A small servo's motor drives its gear train through this pinion. Take z from the motor's mounting shoulder, up along the shaft.

The shaft is 1.0 mm across, with a flat that leaves 0.8 mm. The flat starts at z = 0.6 mm and the shaft ends at 2.7 mm. The motor's nose reaches z = 0.5 mm. The pinion must pass a 4.0 mm hole, because it is on the shaft when the motor goes in.

It drives a nylon wheel at a ratio of 5.33: 48 teeth, module 0.2, pressure angle 25 degrees, profile shift -1.2, tip 9.66 mm, between z = 1.05 and 1.95 mm. The centre distance is 5.62 mm. Another wheel passes overhead at z = 3.95 mm.

The worst torque is 1.1 mN m, at stall, in both directions; free speed is 22,000 rpm on 4.8 V. The air can be damp, and the teeth are greased. We build 200,000 servos a year, with one pinion each.

48 teeth at 5.33:1 make this a 9-tooth pinion. The centre distance then asks for a profile shift of +0.6, which also thickens the small teeth. The tip is 2.36 mm across, so it passes the motor's hole.

The tooth force is only 1.1/0.89 = 1.2 N, for an estimated root stress near 20 MPa. Damp PA6 bears about 45, so it needs no glass. Injection moulding gives teeth and bore in one shot.

The bore is 0.02 mm tight on both the round and the flat. The flat carries the torque, so the grip need not. Only 0.25 mm of wall is left under the tooth roots, and a weld line there could split. So the far end is closed, 0.6 mm thick, and gated in its middle: the melt runs down evenly all round. The closed end also stops on the shaft's tip and sets the height without a gauge. The bore is 1.95 mm deep, with a lead-in at its mouth.

The model, in CadQuery:

```python
"""Motor pinion. Here z = 0 is the bore's mouth, which sits 0.75 mm above the motor's mounting shoulder."""

from math import acos, cos, degrees, radians, sin, tan
import cadquery as cq


class Gear:
    def __init__(self, module, pressure_angle, teeth, shift, tip_d, foot_d):
        self.module, self.pressure_angle, self.teeth = module, pressure_angle, teeth
        self.shift, self.tip_d, self.foot_d = shift, tip_d, foot_d


LEAD_IN = 0.3
DECK_UNDER = 15.2
PINIONS = [Gear(0.2, 25, 9, 0.6, 2.36, 1.61), Gear(0.25, 20, 9, 0.55, 2.96, 2.1), Gear(0.35, 25, 8, 0.5, 3.73, 2.52), Gear(0.4, 25, 7, 0.3, 3.75, 2.49)]
TOOTH_THINNING = 0.015
PINION_PRESS = 0.02
PINION_Z, PINION_CAP = 15.95, 0.6
MOTOR_SHAFT_D = 1.0
MOTOR_SHAFT_L = 2.7
MOTOR_FLAT = 0.8


def polar(radius, angle):
    return radius * cos(radians(angle)), radius * sin(radians(angle))


def gear_outline(gear, phase=0.0):
    """Involute teeth with full round roots. With phase 0 a tooth points along +x, with 0.5 a gap."""
    involute = lambda angle: tan(angle) - angle
    pressure, pitch = radians(gear.pressure_angle), 360 / gear.teeth
    base, tip, foot = gear.module * gear.teeth / 2 * cos(pressure), gear.tip_d / 2, gear.foot_d / 2
    thickness = radians(90) + 2 * gear.shift * tan(pressure) - TOOTH_THINNING / gear.module
    slope = lambda r: acos(min(base / r, 1))
    half = lambda r: degrees(thickness / gear.teeth + involute(pressure) - involute(slope(r)))
    radii = [foot + (tip - foot) * (k / 6) ** 1.5 for k in range(7)]
    # The root arc leaves the flank along the involute's tangent; root is the radius to its lowest point
    gap = radians(pitch / 2 - half(foot))
    root = foot * (cos(gap) - sin(gap) * tan((radians(90) - gap - slope(foot)) / 2))

    outline = cq.Workplane("XY")
    for k in range(gear.teeth):
        turn = (k + phase) * pitch
        outline = (
            outline.spline([polar(r, turn - half(r)) for r in radii])
            .threePointArc(polar(tip, turn), polar(tip, turn + half(tip)))
            .spline([polar(r, turn + half(r)) for r in reversed(radii)])
            .threePointArc(polar(root, turn + pitch / 2), polar(foot, turn + pitch - half(foot)))
        )
    return outline.close()


def flatted(d, across, length):
    """A flatted shaft, measuring across from its flat to the far side."""
    flat = cq.Workplane("XY").center(across, 0).rect(d, d).extrude(length)
    return cq.Workplane("XY").circle(d / 2).extrude(length).cut(flat)


depth = DECK_UNDER + MOTOR_SHAFT_L - PINION_Z
pinion = gear_outline(PINIONS[0]).extrude(depth + PINION_CAP)
# A flat takes the torque, and the closed end stops on the shaft's tip
pinion = pinion.cut(flatted(MOTOR_SHAFT_D - PINION_PRESS, MOTOR_FLAT - PINION_PRESS, depth))
pinion = pinion.cut(cq.Solid.makeCone(MOTOR_SHAFT_D / 2 + LEAD_IN / 10, MOTOR_SHAFT_D / 2 - LEAD_IN / 2, LEAD_IN))

result = pinion
```
